The front cover of a ukulele's hollow head also holds the tuners' front bearings.

From the nut line, in the plane of the head's rim (Y to the tip, Z forward):
- Rim: 35 mm wide at the nut, 52.6 at Y = 25, 61.4 at 109, peak at 116; grooves 1.6 x 1.4 mm, tapered 14° a side, 1.6 inside the edges, Y = 27 to 104.
- Rear wall: inner face Z = −10.6, outer −13.
- Posts: X = ±15.1, Y = 41 and X = ±15.8, Y = 78. Bushings: 8.5 mm, shank 5 long.
- Tuner screws from behind: 2.2 mm, 9.5 mm below and 15.5 above each post, parallel to the head's edge, reaching 9.4 mm past the wall.
- The neck falls away at 12°; under its cover is a channel 28.6 mm wide, 2.2 high. The channel's floor is open but for the tops of three lengthwise ribs, at X = 0 (1.2 mm thick) and X = ±6.5 (1.5 mm thick).
- Each post is pulled neckward with 45 N at Z = 8.5; the nut joint bends under 140 N.
- Printed front; 50,000 yearly.

Both bearings of a post should be placed by one piece, so this cover holds the bushings and also takes the tuners' screws. It is a white ABS moulding, 2.2 mm thick, with a smooth front for print.

The bushing holes are 0.08 mm tight for a press fit, and collars behind them support the full 5 mm shank. Eight bosses reach back 10.6 mm to the rear wall. The screws draw the wall against them and don't bend it. Their 1.7 mm pilots stop at the plate, so nothing breaks through in front, and a wider mouth guides each screw in.

At the nut the neck's cover ends and this one begins, which would leave the hollow neck open where it bends. An 18 mm lap therefore runs back at 12° into the channel and is cemented above and below. Low tapered tongues locate the plate in the rim.

The part in FreeCAD (millimetres):

```python
"""Head plate."""

from math import atan2, cos, degrees, radians, sin, sqrt, tan
import FreeCAD as App
import Part
from FreeCAD import Vector

WALL, RIM, DRAFT = 2.4, 3.2, 2
TONGUE_W = 1.2
TONGUE_H = 1.2
GAP = 0.2
LEAD_IN = 14
HEAD_GROOVE = (27, 104)
NUT_HALF = 17.5
LAP_L = 18
HEAD_TILT = 12
HEAD_DEPTH = 13
THROAT_HALF, SHOULDER_HALF, SHOULDER_Y, HEAD_FLARE = 16.7, 26.3, 25, 3
CROWN_Y, PEAK_Y, CROWN_R, PEAK_R, CORNER_R = 109, 116.5, 58, 4, 2.3
HEAD_END = PEAK_Y + 5
POSTS = [(15.1, 41), (15.8, 78)]  # on the head, right side
TOP_T = 2.2
BUSH_D = 8.5
BUSH_L = 5
BUSH_GRIP = 0.08
PLATE_SCREWS = (-9.5, 15.5)
PILOT_D = 1.7
CLEAR_D = 2.4
BOSS_D = 4.6
BOSS_MOUTH = 3


def head_half(y):
    return SHOULDER_HALF + (y - SHOULDER_Y) * tan(radians(HEAD_FLARE))


def tuner_place(side, row):
    """On the rear of the head, square to its edge."""
    x, y = POSTS[row]
    return App.Placement(Vector(side * x, y, -HEAD_DEPTH), App.Rotation(Vector(0, 0, 1), -side * HEAD_FLARE))


TUNERS = [tuner_place(side, row) for row in (0, 1) for side in (-1, 1)]
TUNER_SCREWS = [place * App.Placement(Vector(0, y, 0), App.Rotation()) for place in TUNERS for y in PLATE_SCREWS]


def inset_points(points, inset):
    """Corners of a counterclockwise polygon whose sides have moved inward."""
    moved = []
    for i, corner in enumerate(points):
        a = corner - points[i - 1]
        b = points[(i + 1) % len(points)] - corner
        n1 = Vector(-a.y, a.x, 0) * (1 / a.Length)
        n2 = Vector(-b.y, b.x, 0) * (1 / b.Length)
        moved.append(corner + (n1 + n2) * (inset / (1 + n1.dot(n2))))
    return moved


def ridge(plan, height, angle):
    """A tongue, groove or rib that hangs from z = 0 and narrows toward its tip."""
    tip = inset_points(plan, height * tan(radians(angle)))
    root_wire = Part.makePolygon([*plan, plan[0]])
    tip_wire = Part.makePolygon([*tip, tip[0]]).translated(Vector(0, 0, -height))
    return Part.makeLoft([root_wire, tip_wire], True, True)


def edge_ridges(half, start, end, width, height):
    """Two straight ridges along the middle of the rim of neck or head."""
    a, b = half(start) - RIM / 2, half(end) - RIM / 2
    strip = [
        Vector(a - width / 2, start, 0),
        Vector(a + width / 2, start, 0),
        Vector(b + width / 2, end, 0),
        Vector(b - width / 2, end, 0),
    ]
    right = ridge(strip, height, LEAD_IN)
    return [right, right.mirror(Vector(0, 0, 0), Vector(1, 0, 0))]


def head_outline(inset):
    """The head with its peaked end and rounded corners, all edges moved inward."""
    flare = radians(HEAD_FLARE)
    along = Vector(sin(flare), cos(flare), 0)
    outward = Vector(cos(flare), -sin(flare), 0)

    # centres of the right crown arc, the peak and the right corner
    start, end = Vector(0, PEAK_Y, 0), Vector(head_half(CROWN_Y) + 3, CROWN_Y, 0)
    chord = end - start
    rise = sqrt(CROWN_R**2 - (chord.Length / 2) ** 2)
    crown = (start + end) * 0.5 + Vector(-chord.y, chord.x, 0) * (rise / chord.Length)
    peak = Vector(0, crown.y - sqrt((CROWN_R + PEAK_R) ** 2 - crown.x**2), 0)
    base = Vector(SHOULDER_HALF, SHOULDER_Y, 0) - outward * CORNER_R
    reach = crown - base
    corner = base + along * (reach.dot(along) - sqrt((CROWN_R + CORNER_R) ** 2 - reach.dot(outward) ** 2))

    # directions in which the arcs touch
    at_peak = degrees(atan2(crown.y - peak.y, crown.x - peak.x))
    at_corner = degrees(atan2(crown.y - corner.y, crown.x - corner.x))

    right = [(THROAT_HALF, GAP), (SHOULDER_HALF, SHOULDER_Y), (head_half(HEAD_END), HEAD_END)]
    points = [Vector(x, y, 0) for x, y in [*right, *[(-x, y) for x, y in right[::-1]]]]
    points = inset_points(points, inset)
    side_end = corner + outward * (CORNER_R - inset)
    straight = Part.makePolygon([
        Vector(-side_end.x, side_end.y, 0),
        points[4],
        points[5],
        points[0],
        points[1],
        side_end,
    ])

    up = Vector(0, 0, 1)
    left_crown = Vector(-crown.x, crown.y, 0)
    left_corner = Vector(-corner.x, corner.y, 0)
    return Part.Wire([
        *straight.Edges,
        Part.makeCircle(CORNER_R - inset, corner, up, -HEAD_FLARE, at_corner),
        Part.makeCircle(CROWN_R + inset, crown, up, 180 + at_peak, 180 + at_corner),
        Part.makeCircle(PEAK_R - inset, peak, up, at_peak, 180 - at_peak),
        Part.makeCircle(CROWN_R + inset, left_crown, up, 360 - at_corner, 360 - at_peak),
        Part.makeCircle(CORNER_R - inset, left_corner, up, 180 - at_corner, 180 + HEAD_FLARE),
    ])


def make_head_plate():
    top = head_outline(TOP_T * tan(radians(DRAFT))).translated(Vector(0, 0, TOP_T))
    plate = Part.makeLoft([head_outline(0), top], True, True)
    plate = plate.makeFillet(0.5, [e for e in plate.Edges if e.BoundBox.ZMin > TOP_T - 0.01])

    # cemented between the fretboard and the neck's ribs, it closes the neck at the nut
    drop = LAP_L * tan(radians(HEAD_TILT))
    lap_half = NUT_HALF - RIM - 2 * GAP
    lean = LAP_L * tan(radians(DRAFT))
    section = [
        (-lap_half - lean, -LAP_L),
        (lap_half + lean, -LAP_L),
        (lap_half - lean, LAP_L),
        (-lap_half + lean, LAP_L),
    ]
    sides = Part.Face(Part.makePolygon([Vector(x, 2, z) for x, z in [*section, section[0]]]))
    sides = sides.extrude(Vector(0, -LAP_L - 4, 0))
    profile = [(1, 0), (1, TOP_T), (0, TOP_T), (0.05 - LAP_L, TOP_T - drop), (-LAP_L, -drop), (0, 0)]
    lap = Part.Face(Part.makePolygon([Vector(-NUT_HALF, y, z) for y, z in [*profile, profile[0]]]))
    lap = lap.extrude(Vector(2 * NUT_HALF, 0, 0)).common(sides)

    tongues = edge_ridges(head_half, HEAD_GROOVE[0] + GAP / 2, HEAD_GROOVE[1] - GAP / 2, TONGUE_W, TONGUE_H)

    posts = [(side * x, y) for x, y in POSTS for side in (-1, 1)]
    collar_h = BUSH_L - TOP_T
    collars = [
        Part.makeCone(BUSH_D / 2 + 1.3, BUSH_D / 2 + 1.4, collar_h, Vector(x, y, -collar_h))
        for x, y in posts
    ]
    plate = plate.multiFuse([lap, *tongues, *collars]).removeSplitter()
    bores = [
        Part.makeCylinder((BUSH_D - BUSH_GRIP) / 2, BUSH_L, Vector(x, y, 0), Vector(0, 0, way))
        for x, y in posts
        for way in (-1, 1)
    ]
    plate = plate.cut(bores)
    collar_roots = [
        e
        for e in plate.Edges
        if isinstance(e.Curve, Part.Circle)
        and abs(e.Curve.Center.z) < 0.01
        and abs(e.CenterOfMass.z) < 0.01
        and BUSH_D / 2 + 1 < e.Curve.Radius < BUSH_D
    ]
    plate = plate.makeFillet(0.6, collar_roots)

    # The tuners' screws pass through the shell and draw it against these cored bosses
    boss_h = HEAD_DEPTH - WALL
    boss = Part.makeCone(BOSS_D / 2 - 0.1, BOSS_D / 2, boss_h)
    boss = boss.cut(Part.makeCone(PILOT_D / 2 + 0.05, PILOT_D / 2 - 0.05, boss_h))
    boss = boss.cut(Part.makeCone(CLEAR_D / 2, CLEAR_D / 2 - 0.05, BOSS_MOUTH))
    bosses = []
    for place in TUNER_SCREWS:
        placed = boss.copy()
        placed.Placement = place * App.Placement(Vector(0, 0, WALL), App.Rotation())
        bosses.append(placed)
    return plate.multiFuse(bosses)


result = make_head_plate()
Part.show(result)
```
